This rail guides microplates and carries one side of a belt loop. Three positions share it: 450 a year.

Datum: deck level, mid-length, on the face toward the plates; (x, z) in mm.
- Foot: on a 6 mm spacer, M4 screws from below at x ±70.
- Two shafts: bearings 16 × 5 at (±100, 79).
- Belt bed: M4 screws from behind at (±80, 84).
- Tensioner: M4 at (0, 58).
- Plate stops: 3 mm pins at (±100.4, 97).
- Plate sensors: M5 × 0.5 at (±28, 100).
- Behind: M4 at (±81, 97), (±92, 97), (±44, 90), (±66, 90) and (±11, 76).
- Two 1.5 mm leads cross at (−53, 25).
- A reader's beam, 12 wide, crosses at x 0, z 97 to 105. In one position, inside the dark chamber, a 5 mm sensor barrel stands there instead, at (0, 100), with its tip 3.9 behind the face.

Plates slide along the face. Cassettes stand on top at z 108, from x −107 to 107, with 45 N on each rail.

Bearing seats, pins and the plate's guiding face all have to agree, so I mill the rail from one piece of 8 mm 6061 plate and anodise it black, for the dark chamber.

It is 224 mm long, which carries the cassettes' feet with 5 mm to spare at each end, and runs from z 6 to 108. The bearing seats are bored 15.99 mm for a light press. They are 5 mm deep and leave a 3 mm shoulder with a 13 mm hole for the shaft, so each bearing sits flush with the face.

The face's edges are chamfered 0.8 mm, to lead a plate in from above or from either end. A notch 20 mm wide and 14 mm deep opens the top edge for the reader's beam or the sensor barrel. Stop-pin holes are reamed 2.98 mm for a press fit.

The foot threads are 13 mm deep, in the middle of the 8 mm edge. Every rail gets the full pattern of holes, so the three positions need one program and one spare part.

The model, in CadQuery:

```python
"""Conveyor rail."""

import cadquery as cq

SIDES = (-1, 1)
PLATE = 8
PITCH = {3: 0.5, 4: 0.7, 5: 0.8, 6: 1, 8: 1.25}
CLEAR = {3: 3.4, 4: 4.5, 5: 5.5, 6: 6.6, 8: 9}
LEAD_IN = 0.5
SEAT = {3: 2.98, 4: 3.98, 8: 7.97, 16: 15.99}  # reamed or bored for what is pressed in
MP_W = 85.48
LOOP_L = 200
SHAFT_Z = 79
RAIL_L = 224
RAIL_H = 108
PLATE_LEAD = 0.8
RAIL_FEET, RAIL_BED_SCREWS = (-70, 70), (80, 5)
BREAK_T = 6
FOOT_THREAD = 13
RAIL_LEAD_HOLE = (-53, 25)
STATION = 55  # either cassette's middle from the rail's
EYE_X = 28
EYE_Z = 100
READER_NOTCH = (20, 14)
STOP_PLAY = 1.2  # a plate comes down clear of the stop pins from anywhere in the cassette
STOP_PIN_X, STOP_PIN_Z = STATION + MP_W / 2 + STOP_PLAY + 1.5, 97
BEARING_D = 16
BEARING_W = 5
TENSIONER_Z = 58
COMB_SCREWS = [(s * x, 97) for s in SIDES for x in (81, 92)]
ANGLE_SCREWS = 11
ANGLE_SCREW_Z = 14
SOLENOID_AXIS = 8
READER_Z = 90
SENSOR_D = 5
LATCH_Z = 11
LATCH_TAIL = 7

BED_SCREWS = [(s * RAIL_BED_SCREWS[0], SHAFT_Z + RAIL_BED_SCREWS[1]) for s in SIDES]
SOLENOID_Z = RAIL_H + LATCH_Z - LATCH_TAIL - SOLENOID_AXIS
ANGLE_PLACES = ((-STATION, SOLENOID_Z), (0, READER_Z), (STATION, SOLENOID_Z))


def rail_blank(notch):
    """A rail's inner face lies on z = 0, and y runs up from the deck."""
    seats = [(s * LOOP_L / 2, SHAFT_Z) for s in SIDES]
    window = (
        cq.Workplane("XY")
        .box(notch, 2 * READER_NOTCH[1], 2 * PLATE)
        .edges("|Z")
        .fillet(5)
        .translate((0, RAIL_H, 0))
    )
    rail = (
        cq.Workplane("XY")
        .box(RAIL_L, RAIL_H - BREAK_T, PLATE, centered=(True, False, False))
        .translate((0, BREAK_T, -PLATE))
        .edges("|Z")
        .fillet(2)
        .faces(">Z")
        .edges()
        .chamfer(PLATE_LEAD)  # leads a plate in from above and from either end
        .cut(window)
        .pushPoints(seats)
        .hole(SEAT[BEARING_D], BEARING_W)
        .faces(">Z")
        .edges("%CIRCLE")
        .edges(cq.selectors.RadiusNthSelector(-1))
        .chamfer((BEARING_D + 2 * LEAD_IN - SEAT[BEARING_D]) / 2)
    )
    feet = cq.Workplane("XZ", origin=(0, BREAK_T, -PLATE / 2))
    return (
        rail.copyWorkplane(cq.Workplane("XY"))
        .pushPoints(seats)
        .hole(BEARING_D - 3)
        .pushPoints(BED_SCREWS)
        .hole(CLEAR[4])
        # blind threads, drilled three pitches deeper
        .copyWorkplane(feet)
        .pushPoints([(x, 0) for x in RAIL_FEET])
        .hole(4, FOOT_THREAD)
        .pushPoints([(x, 0) for x in RAIL_FEET])
        .hole(round(4 - PITCH[4], 1), FOOT_THREAD + 3 * PITCH[4])
    )


def make_conveyor_rail():  # the reader or the chamber's sensor looks through its notch
    return (
        rail_blank(READER_NOTCH[0])
        .copyWorkplane(cq.Workplane("XY"))
        .pushPoints([(0, TENSIONER_Z), *COMB_SCREWS])
        .hole(4)
        .pushPoints([(x + s * ANGLE_SCREWS, z - ANGLE_SCREW_Z) for x, z in ANGLE_PLACES for s in SIDES])
        .hole(4)
        .pushPoints([(s * EYE_X, EYE_Z) for s in SIDES])
        .hole(SENSOR_D)
        .pushPoints([(s * STOP_PIN_X, STOP_PIN_Z) for s in SIDES])
        .hole(SEAT[3])
        .pushPoints([RAIL_LEAD_HOLE])
        .hole(6)
    )


result = make_conveyor_rail()
```
